This ring stops the tube from blowing out of a connector. It must bite into 12.7 mm stainless tube, up to 0.13 mm over size and as hard as 90 HRB, and hold 2.5 kN at working pressure. It sits outside the seal and stays dry.

Take the rear face of the sealing ferrule as datum. That ferrule has a 45° recess, 15 mm across at the datum and narrowing forwards to 12.85 mm. Your nose works in it, and moves about 0.5 mm further in during tightening; nothing outside the recess may touch the datum face. Behind, the nut's shoulder slopes 15° from square, deepest at the centre, where it would reach a 12.85 mm diameter 2.97 mm behind the datum. The chamber around you is 17.8 mm across.

The nut pushes with up to 19 kN. Fitters insert the tube blind, so it must find your bore. Quantity: 5,000 a year.

Biting needs hardness well above the tube's. 17-4PH aged to 42 HRC is about 410 HV, roughly twice a 90 HRB tube, and its modest corrosion resistance is enough in a dry place. The ring is turned in one chucking, aged and passivated, and not tumbled, so the gripping edge stays crisp.

The nose is 13.4 mm across with a 40° flank. That is flatter than the 45° recess, so the nose edge bears and is turned inwards. Behind it the wall is 14.5 mm over a 12.85 mm bore. It is thin enough to close, yet 19 kN on its 35.4 mm² gives 540 MPa, about half the yield. A 0.5 mm radius joins it to the flange.

The flange is 17.6 mm across, so the ring sags only 0.1 mm in the chamber, and a 0.3 mm lead-in at the bore catches the tube. The heel copies the nut's 15° slope. The flange starts 1.37 mm behind the sealing ferrule, so 0.9 mm remains after tightening.

The part in CadQuery (millimetres):

```python
"""Back ferrule, finger tight.

Z = 0 is its nose, 0.8 mm ahead of the sealing ferrule's rear face; the heel lies towards -Z.
NUT_Z, FRONT_Z and BACK_Z count from the end face of the connector's body, away from the tube.
"""

import cadquery as cq
from math import radians, tan

TUBE_D = 12.7
SOCKET_D = TUBE_D + 0.15            # socket and ferrule bores, for tube up to 0.13 over size
SEAL_END_L = 14.8
BODY_HEX_L = 8.6
TUBE_END_L = 12.4
CONE_D, CONE_ANGLE = 15.2, 20       # its mouth, and its angle to the axis
NUT_L = 17.5
CHAMBER_D = 17.8                    # the thread's core, round the ferrules
NUT_WALL = 2.8                      # behind the drive shoulder
DRIVE_ANGLE = 15                    # slope of the drive shoulder
NUT_GAP = 5.1                       # to the body hexagon, finger tight; 1 1/4 turns take 1.59 of it
NOSE_D = 13.4                       # both noses
FRONT_L = 6.9
RECESS_D = 15                       # at 45 degrees, steers the back ferrule into the tube
BACK_NOSE_ANGLE = 40
BACK_WALL_D, BACK_R = 14.5, 0.5     # thin enough to close on the tube, and its root
BACK_FLANGE_D = CHAMBER_D - 0.2     # centred by the nut, so that the tube finds the bore
BACK_FLANGE_L = 1.6                 # at the bore
BACK_EDGE = 0.3                     # chamfers of the rim, and the tube's lead-in


def run(large_d, small_d, angle=45):
    """Length of a cone between two diameters, at an angle to the axis."""
    return (large_d - small_d) / 2 / tan(radians(angle))


BODY_L = SEAL_END_L + BODY_HEX_L + TUBE_END_L
NUT_Z = -(SEAL_END_L + BODY_HEX_L + NUT_GAP)
FRONT_Z = -BODY_L + run(CONE_D, NOSE_D, CONE_ANGLE)
BACK_Z = FRONT_Z - FRONT_L + run(RECESS_D, NOSE_D)
BACK_L = BACK_Z - (NUT_Z - NUT_L + NUT_WALL)
FLANGE_Z = BACK_FLANGE_L - BACK_L   # from the back ferrule's nose


def drive_face(d):
    """How far the nut's shoulder and the back ferrule's heel have risen at a diameter."""
    return run(d, SOCKET_D, 90 - DRIVE_ANGLE)


HEEL = [(d / 2, drive_face(d) - BACK_L) for d in (BACK_FLANGE_D - 2 * BACK_EDGE, SOCKET_D + 2 * BACK_EDGE)]

ferrule = (
    cq.Workplane("XZ")
    .moveTo(SOCKET_D / 2, 0)
    .lineTo(NOSE_D / 2, 0)
    .lineTo(BACK_WALL_D / 2, -run(BACK_WALL_D, NOSE_D, BACK_NOSE_ANGLE))
    .lineTo(BACK_WALL_D / 2, FLANGE_Z + BACK_R)
    .tangentArcPoint((BACK_R, -BACK_R))
    .lineTo(BACK_FLANGE_D / 2 - BACK_EDGE, FLANGE_Z)
    .lineTo(BACK_FLANGE_D / 2, FLANGE_Z - BACK_EDGE)
    .lineTo(BACK_FLANGE_D / 2, HEEL[0][1] + BACK_EDGE)
    .lineTo(*HEEL[0])
    .lineTo(*HEEL[1])
    .lineTo(SOCKET_D / 2, HEEL[1][1] + BACK_EDGE)
    .close()
    .revolve(360, (0, 0, 0), (0, 1, 0))
)

result = ferrule
```
